The user of a bath bench leans on this panel, and also grabs it to pull the backrest out of the bench, so a hand needs a hold on it.

It is carried by two upright 22 mm posts behind it, 114 mm each side of the middle. Datum: midway between the post axes, level with the lower pair of M5 screws. The screws come forward through the posts at heights 0 and 65 mm. With their end plugs, the posts end at 94 mm, and the sitter must not touch those ends. Below −53 mm the posts bend away from the panel's line.

Expect a push of 400 N backward. The panel meets bare wet skin, soap and cleaner, so no sharp edges. Yearly number: 30,000.

Bare skin and water ask for a closed, rounded shell. It is extrusion blow moulded in HDPE with 2.8 mm skins, 410 mm wide, 172 high in the middle and 32 thick.

It curves round the sitter at a 900 mm radius, which brings the ends about 24 mm forward. The mould parts on that curved middle surface.

Two grooves in the back take the posts. They are open at the bottom and closed at the top, so the panel covers the post ends from the front; behind, the posts stand about 10 mm proud of it. A backward push presses the panel straight on to the posts, and the screws only hold it there. They go into M5 rivet nuts in the grooves, since a blown skin has no depth for a thread.

The panel reaches from −38 to 134 mm, clear of the bends. A slot of 118 x 33 mm near the top is the hand hold, with 8 mm radii at its edges; the outer edges have 12 mm.

The rims of the two grooves are still sharp as drawn: they have no radius, neither on the back nor where the grooves run out at the bottom. They must be rounded to 3 mm before the mould is made.

CAD program (FreeCAD, mm):

```python
"""Back panel.

Its front faces -y, and z = 0 is its middle, 48 mm above the lower screws.
POST_RISE, POST_SCREWS and PANEL_RISE count from the corner of the posts' bend, 65 mm below those screws.
"""

import FreeCAD as App
import Part
from FreeCAD import Vector
import math

SIDES = (-1, 1)  # left and right
SMALL_D = 22
SKIN = 2.8
NECK_D = 9
BACK_X = 114
POST_RISE = 155
PANEL_WIDTH, PANEL_HEIGHT, PANEL_END, PANEL_THICK, PANEL_CURVE = 410, 172, 146, 32, 900
PANEL_CORNER, PANEL_EDGE, PANEL_RISE, PANEL_AHEAD = 36, 12, 113, 8
SLOT_LENGTH, SLOT_HEIGHT, SLOT_Z, SLOT_EDGE = 118, 33, 49, 8
POST_SCREWS, GROOVE_R = (65, 130), 20
NUT_HOLE = 7
NUT_HEAD_D = 10
NUT_HEAD = 1


def turned(*points):
    """A body of revolution about z through (r, z) points."""
    corners = [Vector(r, 0, z) for r, z in points]
    profile = Part.Face(Part.makePolygon(corners + corners[:1]))
    return profile.revolve(Vector(0, 0, 0), Vector(0, 0, 1), 360)


def capsule(length, r):
    """A rod along z with ball ends."""
    h, d = length / 2, r / math.sqrt(2)
    bottom, top = Vector(0, 0, -h - r), Vector(0, 0, h + r)
    low, high = Vector(0, r, -h), Vector(0, r, h)
    profile = Part.Wire([
        Part.Arc(bottom, Vector(0, d, -h - d), low).toShape(),
        Part.makeLine(low, high),
        Part.Arc(high, Vector(0, d, h + d), top).toShape(),
        Part.makeLine(top, bottom),
    ])
    return Part.Face(profile).revolve(Vector(0, 0, 0), Vector(0, 0, 1), 360)


def nut_seat(inset):
    """A flat in the crown of a channel, which sinks a rivet nut's head flush."""
    r, top = NUT_HEAD_D / 2 + 1 + inset * math.tan(math.radians(22.5)), NUT_HEAD + inset
    return Part.makeCone(r + 5, r, 5, Vector(0, 5 - top, 0), Vector(0, -1, 0))


BACK_NUTS = [(s * BACK_X, rise - PANEL_RISE) for s in SIDES for rise in POST_SCREWS]  # (x, z)


def back_body(inset=0):
    """Curved about z; the posts lie in grooves at x = +-BACK_X, y = 0."""
    x, y, z = PANEL_WIDTH / 2, 2 * PANEL_THICK, PANEL_END / 2
    through = Vector(0, -4 * PANEL_THICK, 0)
    a, b, c, d = Vector(-x, y, z), Vector(x, y, z), Vector(x, y, -z), Vector(-x, y, -z)
    outline = Part.Face(Part.Wire([
        Part.Arc(a, Vector(0, y, PANEL_HEIGHT / 2), b).toShape(),
        Part.makeLine(b, c),
        Part.Arc(c, Vector(0, y, -PANEL_HEIGHT / 2), d).toShape(),
        Part.makeLine(d, a),
    ]))
    if inset:
        outline = outline.makeOffset2D(-inset)
    body = outline.extrude(through)
    corners = [e for e in body.Edges if e.BoundBox.YLength > PANEL_THICK]
    body = body.makeFillet(PANEL_CORNER - inset, corners)

    r = SLOT_HEIGHT / 2 + inset
    h = SLOT_LENGTH / 2 + inset - r
    a, b = Vector(-h, y, SLOT_Z + r), Vector(h, y, SLOT_Z + r)
    c, d = Vector(h, y, SLOT_Z - r), Vector(-h, y, SLOT_Z - r)
    slot = Part.Face(Part.Wire([
        Part.makeLine(a, b),
        Part.Arc(b, Vector(h + r, y, SLOT_Z), c).toShape(),
        Part.makeLine(c, d),
        Part.Arc(d, Vector(-h - r, y, SLOT_Z), a).toShape(),
    ])).extrude(through)
    centre = Vector(0, -PANEL_AHEAD - PANEL_CURVE, -PANEL_HEIGHT)
    ring = Part.makeCylinder(PANEL_CURVE + PANEL_THICK / 2 - inset, 2 * PANEL_HEIGHT, centre).cut(
        Part.makeCylinder(PANEL_CURVE - PANEL_THICK / 2 + inset, 2 * PANEL_HEIGHT, centre)
    )
    body = body.cut(slot).common(ring)

    # round the rims of the front and rear faces, then those of the slot
    faces = sorted(body.Faces, key=lambda f: f.Area)[-2:]
    body = body.makeFillet(PANEL_EDGE - inset, [e for f in faces for e in f.OuterWire.Edges])
    faces = sorted(body.Faces, key=lambda f: f.Area)[-2:]
    rims = [w for f in faces for w in f.Wires if not w.isSame(f.OuterWire)]
    body = body.makeFillet(SLOT_EDGE - inset, [e for w in rims for e in w.Edges])

    groove = capsule(PANEL_HEIGHT, GROOVE_R + inset)
    for s in SIDES:
        body = body.cut(
            groove.translated(
                Vector(s * BACK_X, GROOVE_R - SMALL_D / 2, POST_RISE + 4 - PANEL_RISE - PANEL_HEIGHT / 2)
            )
        )
    seat = nut_seat(inset)
    for nut_x, nut_z in BACK_NUTS:
        body = body.cut(seat.translated(Vector(nut_x, -SMALL_D / 2, nut_z)))
    return body


r = NECK_D / 2
neck = (
    turned(
        (0, 1),
        (0, -2 * SKIN),
        (r, -2 * SKIN),
        (r, -SKIN),
        (r - 0.7 * SKIN, -0.7 * SKIN),
        (r - SKIN, 0),
        (r - SKIN, 1),
    )
    .rotated(Vector(0, 0, 0), Vector(1, 0, 0), 180)
    .translated(Vector(0, -PANEL_AHEAD, -PANEL_HEIGHT / 2))
)
holes = [
    Part.makeCylinder(NUT_HOLE / 2, 2 * SKIN + 1, Vector(x, 1 - SMALL_D / 2, z), Vector(0, -1, 0))
    for x, z in BACK_NUTS
]

panel = back_body().cut(back_body(SKIN))
panel = panel.cut(neck)  # blow hole
for hole in holes:
    panel = panel.cut(hole)

result = panel
Part.show(result)
```
